Debris is thrown up through a slot in the floor of a removable stainless hopper. A wall along each long edge of the slot must keep it from falling back. The two walls are the same part, so 600 are needed a year.

Heights are from the hopper's underside.

1. The hopper's floor is 1.52 mm thick and its slot is 54 mm wide. The end plates are 321.2 mm apart, and welding is allowed.
2. Beyond the slot's edges the floor is 147 mm wide on one side and 72 mm on the other. Together the two sides must hold at least 3.5 L.
3. A V-shaped deflector hangs over the slot's middle, with its corner 71 mm up and its undersides rising outward at 45°. Litter up to 30 mm must pass between it and the wall. On the wider side a carrying bar, 7.9 mm thick, runs from end plate to end plate. Its middle is 84 mm up and 26 mm beyond the slot's edge.
4. The hopper is tipped out and rinsed by hand every night.

Capacity sets the height. The wall's top is 62 mm up, which gives 60.5 mm of depth. Over 321 mm of length and the 217 mm of floor left beside the walls, that is 4.2 L, or about 4.1 L after the lips.

A straight wall would let debris roll back when the machine brakes. The top therefore leans outward at 45° from 48 mm up, 14 mm over the stored debris. That lip is parallel to the deflector's underside and leaves a passage of 35 mm all along, enough for 30 mm litter. On the wider side, though, the litter must then go under the carrying bar, which is only 21 mm from the lip's edge, so 30 mm pieces jam there. I therefore ask the bar's designer to move it to 92 mm up and 32 mm beyond the slot's edge. Its middle is then 35 mm from the lip's edge, which leaves 31 mm, and its top is still 3 mm under the hopper's rim. Lowering the wall by 10 mm would clear the bar too, but leave just under 3.5 L, and a shorter lip would hold back less. The wall's height and lean stay as they are.

I cut it from 1.52 mm stainless and bend it once. It welds to the stainless floor and stands nightly rinsing without paint. Left as cut, the lip's free edge could slice the hand that rinses the hopper, so both its corners are broken by 0.3 mm before the sheet is bent. At 321.2 mm long it fills the space between the end plates, so nothing slips round its ends. Turned about, the same part serves the other edge.

CAD program (CadQuery, mm):

```python
"""Hopper baffle. A wall of the throat, whose lip keeps the debris from falling back."""

import math

import cadquery as cq

THIN = 1.52
SHEET = 3.04
PLATE = 4.76
BEND_R = {THIN: 2, SHEET: 3.5, PLATE: 5.5}
EDGE_BREAK = 0.3  # on the lip's free edge, which a hand meets
WALL = 6  # thickness of the machine's outer panels, not of this part; the hopper's length follows from it
HALF_WIDTH = 198
PANEL_Y = HALF_WIDTH - WALL
FRAME_Y = PANEL_Y - WALL
INNER_Y = FRAME_Y - PLATE
HOPPER_YS = (-143, INNER_Y)
BAFFLE_HEIGHT = 52

bend_z = BAFFLE_HEIGHT - 4
inner_bend_z = bend_z - THIN * math.tan(math.radians(22.5))  # the lip leans at 45 degrees
lip_offset = THIN * math.sqrt(0.5)

result = (
    cq.Workplane("XZ")
    .polyline(
        [
            (14, BAFFLE_HEIGHT + 10),
            (0, bend_z),
            (0, THIN),
            (THIN, THIN),
            (THIN, inner_bend_z),
            (14 + lip_offset, BAFFLE_HEIGHT + 10 - lip_offset),
        ]
    )
    .close()
    .extrude((HOPPER_YS[1] - HOPPER_YS[0]) / 2 - THIN, both=True)
    .edges(cq.selectors.NearestToPointSelector((0, 0, bend_z)))
    .fillet(BEND_R[THIN] + THIN)
    .edges(cq.selectors.NearestToPointSelector((THIN, 0, inner_bend_z)))
    .fillet(BEND_R[THIN])
    .faces(">Z")
    .edges("|Y")
    .chamfer(EDGE_BREAK)
)
```
